An oven door is drawn shut by a cam on a 9.42 mm shaft, turned by a lever. This part carries the shaft, 19 mm in front of the cabinet's front plate. Measure from the lever's centre line at shaft height.

The cam runs 19.5 mm to the left and pushes on the shaft with up to 105 N. The shaft's shoulder is 12.5 mm to the left; a spring washer and a shim take 1.3 mm between it and this part. The lever is 13.5 mm thick near the shaft, widens to 19 mm at its end, 61 mm out, and swings from hanging to upright.

Three M4 threads wait in the plate: 3.4 mm left and 9.4 mm right, both 20.5 mm up, and 3 mm right, 20.5 mm down. The cam's sideways gap to the door must be adjustable by 0.5 mm each way. The cabinet's edge is 34.5 mm to the right; its rim, 8 mm proud of the plate, starts at 30.8 mm. Annual quantity 800.

The cam overhangs its bearing, so the shaft needs two supports some way apart. A U bent from 1.5 mm stainless sheet gives both in one piece, with a base to screw down. It is bare metal in plain view, so it is polished.

The cheeks are 27 mm apart between their middles, and the cam is 9 mm outside the left one. That cheek carries 105 × 36 / 27 = 140 N, or 10 MPa on the shaft, which is low for a part turned by hand. The lever swings in the 25.5 mm between the cheeks.

Both 9.5 mm bearing holes are reamed in line after bending, since bending would throw them out of line. The cheeks reach 29 mm from the plate, which leaves 5.25 mm of metal in front of the holes; their outer corners are cut off.

The screw holes are slots of 4.5 × 5.5 mm, lying sideways, for the cam's adjustment.

CAD program (build123d, mm):

```python
"""Latch bracket. The origin lies on the front plate at shaft height, 3 mm right of the lever's centre line; y points up, and z out of the plate."""

from build123d import *

UP = (0, 0, 1)
BACK = (0, 1, 0)
RIGHT = (1, 0, 0)
SIDES = (-1, 1)
HEAVY_SHEET = 1.5
BEND_R = 1.5
CLEAR = {3: 3.4, 4: 4.5, 5: 5.5, 6: 6.6}
RECESS = 8  # from the cabinet's front edge back to the front plate; LATCH_Y counts from the same edge
LATCH_Y = -11
LATCH_W = 28.5
LATCH_H = 54
CHEEK_H = 29
CHEEK_CUT = 12
LATCH_SCREWS, LATCH_SLOT = ((-6.4, 20.5), (6.4, 20.5), (0, -20.5)), 5.5  # the third lies behind the lever; the slots set the cam's gap to the door
SHAFT_D = 9.5


def across(axis, offset):
    """The sketch plane square to an axis; its coordinates are the other two, in the order x, y, z."""
    return {"x": Plane.YZ.offset(offset), "y": Plane.XZ.offset(-offset), "z": Plane.XY.offset(offset)}[axis]


def outline(plane, points):
    """A polygon of (u, v) corners; a third number rounds that corner."""
    with BuildSketch(plane) as sketch:
        Polygon(*[p[:2] for p in points], align=None)
        for u, v, radius in (p for p in points if len(p) == 3):
            fillet(sketch.vertices().sort_by_distance((u, v, 0))[0], radius)
    return sketch.sketch


def bent(path, thickness, radius=BEND_R):
    """The section of a sheet with square bends: path is one face, and the metal lies to its left."""
    ways = [(Vector(b) - Vector(a)).normalized() for a, b in zip(path, path[1:])]
    lefts = [Vector(-w.Y, w.X) * thickness for w in ways]
    near, far = [path[0]], [tuple(Vector(path[0]) + lefts[0])[:2]]
    for k, corner in enumerate(path[1:-1]):
        radii = (radius + thickness, radius) if ways[k].cross(ways[k + 1]).Z > 0 else (radius, radius + thickness)
        near.append((*corner, radii[0]))
        far.append((*tuple(Vector(corner) + lefts[k] + lefts[k + 1])[:2], radii[1]))
    return near + [path[-1], tuple(Vector(path[-1]) + lefts[-1])[:2]] + far[::-1]


def prism(axis, points, start, end, mode=Mode.ADD):
    extrude(outline(across(axis, start), points), end - start, dir={"x": RIGHT, "y": BACK, "z": UP}[axis], mode=mode)


def pocket(axis, points, start, end):
    prism(axis, points, start, end, Mode.SUBTRACT)


def rounds(axis, d, centres, start, end, mode=Mode.ADD):
    with BuildSketch(across(axis, start)) as sketch:
        with Locations(*centres):
            Circle(d / 2)
    extrude(sketch.sketch, end - start, dir={"x": RIGHT, "y": BACK, "z": UP}[axis], mode=mode)


def holes(axis, d, centres, start, end):
    rounds(axis, d, centres, start, end, Mode.SUBTRACT)


def slots(d, length, angle, centres, start, end):
    with BuildSketch(across("z", start)) as sketch:
        with Locations(*centres):
            SlotOverall(length, d, rotation=angle)
    extrude(sketch.sketch, end - start, dir=UP, mode=Mode.SUBTRACT)


w, h = LATCH_W / 2, LATCH_H / 2
with BuildPart() as part:
    prism("y", bent([(-w, CHEEK_H), (-w, 0), (w, 0), (w, CHEEK_H)], HEAVY_SHEET), -h, h)
    for s in SIDES:
        pocket("x", [(s * h, CHEEK_H - CHEEK_CUT), (s * h, CHEEK_H), (s * (h - CHEEK_CUT), CHEEK_H)], -w, w)
    holes("x", SHAFT_D, [(0, RECESS - LATCH_Y)], -w, w)
    slots(CLEAR[4], LATCH_SLOT, 0, LATCH_SCREWS, 0, HEAVY_SHEET)

result = part.part
```
